An energy chain feeds the wrist of each of the robot's picking arms. Its fixed end needs a support on the arm's tilting beam.

Datum: the middle of the beam's 40 mm wide aluminium top face, level with the chain's end. The chain's foot must sit 40 mm above that face and 87 mm to the right of the middle. It is 45 mm wide and reaches 30 mm forward. Its two M5 screws are 15 mm forward, 28 mm apart across the beam, and come from above. A nut below could not be held.

A glued cable tie mount, 28 x 28 mm, needs a flat place at the same height, centred 30 mm right and 27 mm forward. Between 25 and 40 mm right of the middle a toothed belt runs, up to 4 mm above the beam's top.

Chain and cables load the foot with 30 N while the beam swings from 20 degrees below level to 60 above. Outdoors; 60 a year.

Both seats lie at one height beside the beam, with a moving belt below. That makes an angle with one leg on the beam and one long shelf over the belt. I cut it from 5 mm 5052-H32 by laser and fold it once; this alloy bends and welds well.

The upright leg stands on the middle of the beam and is welded there. The shelf runs 112 mm to the right with its top at 40 mm, just past the chain's foot. Its underside is at 35 mm, about 31 mm clear of the belt. A width of 50 mm along the beam takes both the foot and the tie mount.

The chain's load asks for little: 30 N x 87 mm / (50 x 5² / 6) = 13 MPa. The thickness comes from the screws. Without nuts, the two M5 threads are tapped into the shelf, and 5 mm gives them six turns.

The model, in FreeCAD:

```python
"""Reach chain bracket.

x points forward along the beam, y to the left, z up. The brief's datum lies at (120, 32, 20).
"""

from math import cos, radians, sin
import FreeCAD as App
import Part
from FreeCAD import Vector


def grid(us, vs):
    return [(u, v) for u in us for v in vs]


CHAIN_SEAT = 22
CHAIN_END_HOLES = grid([15], (-14, 14))
REACH_Y = (12, 52)
REACH_HALF = 20
REACH_MIDDLE = sum(REACH_Y) / 2
SLIDER_Z = -REACH_HALF - 16
SLIDER_T = 10
SLIDER_EDGE = -80
REACH_CHAIN_Y = -55
REACH_CHAIN_R = 75
REACH_CHAIN_FIXED = 120
REACH_CHAIN_Z = SLIDER_Z - SLIDER_T - CHAIN_SEAT + REACH_CHAIN_R


def strip(x, foot, bend, end, t):
    """The section of a sheet folded square, in the plane square to x: up from foot to bend, then along -y to end.

    The outer face follows the points (y, z). Inside radius 1.5 t.
    """
    inner, outer = 1.5 * t, 2.5 * t
    cy, cz = bend[0] - outer, bend[1] - outer

    def on_bend(radius, angle):
        a = radians(angle)
        return Vector(x, cy + radius * cos(a), cz + radius * sin(a))

    a = Vector(x, foot[0], foot[1])
    b, b_mid, c = [on_bend(outer, angle) for angle in (0, 45, 90)]
    d = Vector(x, end[0], end[1])
    e = Vector(x, end[0], end[1] - t)
    f, f_mid, g = [on_bend(inner, angle) for angle in (90, 45, 0)]
    h = Vector(x, foot[0] - t, foot[1])
    curves = [
        Part.LineSegment(a, b),
        Part.Arc(b, b_mid, c),
        Part.LineSegment(c, d),
        Part.LineSegment(d, e),
        Part.LineSegment(e, f),
        Part.Arc(f, f_mid, g),
        Part.LineSegment(g, h),
        Part.LineSegment(h, a),
    ]
    return Part.Face(Part.Wire([curve.toShape() for curve in curves]))


shelf = REACH_CHAIN_Z + REACH_CHAIN_R - CHAIN_SEAT
section = strip(REACH_CHAIN_FIXED + 2, (REACH_MIDDLE, REACH_HALF), (REACH_MIDDLE, shelf), (SLIDER_EDGE, shelf), 5)
bracket = section.extrude(Vector(50, 0, 0))
for u, v in CHAIN_END_HOLES:
    spot = Vector(REACH_CHAIN_FIXED + u, REACH_CHAIN_Y + v, shelf + 1)
    bracket = bracket.cut(Part.makeCylinder(5 / 2, 5 + 2, spot, Vector(0, 0, -1)))

result = bracket
Part.show(result)
```
